- Top side member of the frame round a mobile robot's electronics box. It carries the lid's edge and the top of a side wall.
- Distances run from the rail's rear end. Overall length is 753.5 mm.
- Three upright posts, 20 mm square, meet its underside at 10, 620.5 and 743.5 mm. A 20 mm square cross beam meets its inner face at 10 mm.
- The side wall is 1.5 mm sheet on the outer face, with seven 4.9 mm holes at 108 mm pitch about mid-length.
- The lid weighs under 5 kg and is taken off often. Its M5 screws come down on the rail's centreline at 201.75 and 551.75 mm.
- Dry use, with dust and knocks.
- Two a year.

The lid puts less than 25 N on each rail, so stiffness in handling and low mass decide the section. I take 20 x 20 x 1 mm S235 tube, flush with the posts, at about 0.44 kg. It is sawn square to 753.5 mm and welded to posts and beam.

The lid's screws are undone often, and a 1 mm wall holds little more than one turn of an M5 thread. The top face therefore gets two 7.1 mm holes for steel rivet nuts. The outer face has seven 4.9 mm holes for the wall's rivets. All holes go through one wall only.

Welding moves a thin frame, so I drill after it, with the sheets themselves as templates. The sawn ends are broken 0.3 mm by hand and the rail is powder coated with its frame.

CAD program (FreeCAD, mm):

```python
"""Upper box rail."""

import FreeCAD as App
import Part
from FreeCAD import Vector

X, Y, Z = Vector(1, 0, 0), Vector(0, 1, 0), Vector(0, 0, 1)


def row(count, pitch):
    return [(k - (count - 1) / 2) * pitch for k in range(count)]


BOX_TUBE = (20, 20, 1, 1.5)  # w, h, wall, r
BIG_RIVET_HOLE = 4.9
RIVET_NUT_HOLE = 7.1
BOX_REAR_X = -830.5
BOX_FRONT_X = -77
BOX_LENGTH = BOX_FRONT_X - BOX_REAR_X
WALL_RIVETS = row(7, 108)
LID_SCREWS = row(2, 350)


def rounded_bar(w, h, r, length):
    """A solid bar along x from 0, with its long edges rounded."""
    bar = Part.makeBox(length, w, h, Vector(0, -w / 2, -h / 2))
    return bar.makeFillet(r, [e for e in bar.Edges if e.BoundBox.XLength > length / 2])


def tube(section, length):
    """A sawn tube along x from 0, w wide along y and h high along z."""
    w, h, wall, r = section
    outside = rounded_bar(w, h, r, length)
    inside = rounded_bar(w - 2 * wall, h - 2 * wall, r - wall, length)
    return outside.cut(inside)


def wall_holes(section, stations, face, d):
    """Holes in one face of a tube."""
    w, h, wall, r = section
    size = w if abs(face.y) else h
    depth = wall + 1
    return [Part.makeCylinder(d / 2, depth + 1, X * x + face * (size / 2 - depth), face) for x in stations]


top_holes = LID_SCREWS
d = RIVET_NUT_HOLE

rail = tube(BOX_TUBE, BOX_LENGTH)
rail = rail.cut(wall_holes(BOX_TUBE, [BOX_LENGTH / 2 + x for x in WALL_RIVETS], Y, BIG_RIVET_HOLE))
rail = rail.cut(wall_holes(BOX_TUBE, [BOX_LENGTH / 2 + x for x in top_holes], Z, d))

result = rail
Part.show(result)
```
